- The sensing tube of a thermal gas meter: a small share of the gas flows through it, past two heater windings.
- Datum: the meter's deck, z = 0, midway between its two ports.
- Ends: held in two upright steel sleeves at x = ±20, with 0.95 mm bores from z = 1.15 to 6. Each joint must be gas-tight.
- Windings: two, each 5 mm long with a 0.9 mm bore, centred at x = ±3.5 on a level run at z = 15.
- Enclosure: a pocket 46 mm long and 8.9 mm wide, from z = 6 to 19, with soft foam on both sides of the tube.
- Flow: 5 to 15 sccm of nitrogen from a drop of 110 Pa with the gas at atmospheric pressure, laminar.
- Pressure: 6.9 bar. The wall should pass heat quickly to the gas.
- Yearly need: 1,500.

Bore and length set the flow. The path up, across and down is about 64 mm. With a 0.5 mm bore and gas at atmospheric pressure, πd⁴Δp/(128μL) gives about 9 sccm, in the middle of the range, at a Reynolds number near 26. At line pressure the same mass flow through the meter makes a drop smaller in proportion, so the sccm stay the same.

The tube is drawn 316L, 0.9 mm outside, to suit the windings and the sleeves' bores. The wall is 0.2 mm. Pressure alone would allow far less, at 0.69 × 0.5 / 0.4 = 0.86 MPa, but the wall has to survive bending and welding. It is still thin enough to follow the gas's temperature.

It is bent to a U on a form. The radius is 4 mm, over four diameters, so that the bore stays round. That leaves 32 mm of straight run across the top, where the windings need 12. The legs are straight down to z = 1.15, the full depth of the sleeves, so the ends can be welded there.

CAD program (CadQuery, mm):

```python
"""Capillary."""

import cadquery as cq

SMALL_GLAND = 1.15
TAP_PITCH = 40
CAPILLARY_D, CAPILLARY_WALL, CAPILLARY_H, CAPILLARY_R = 0.9, 0.2, 15, 4

x = TAP_PITCH / 2
path = (
    cq.Workplane("XZ")
    .moveTo(-x, SMALL_GLAND)
    .lineTo(-x, CAPILLARY_H - CAPILLARY_R)
    .tangentArcPoint((-x + CAPILLARY_R, CAPILLARY_H), relative=False)
    .lineTo(x - CAPILLARY_R, CAPILLARY_H)
    .tangentArcPoint((x, CAPILLARY_H - CAPILLARY_R), relative=False)
    .lineTo(x, SMALL_GLAND)
)
tube = (
    cq.Workplane("XY", origin=(-x, 0, SMALL_GLAND))
    .circle(CAPILLARY_D / 2)
    .circle(CAPILLARY_D / 2 - CAPILLARY_WALL)
    .sweep(path)
)

result = tube
```
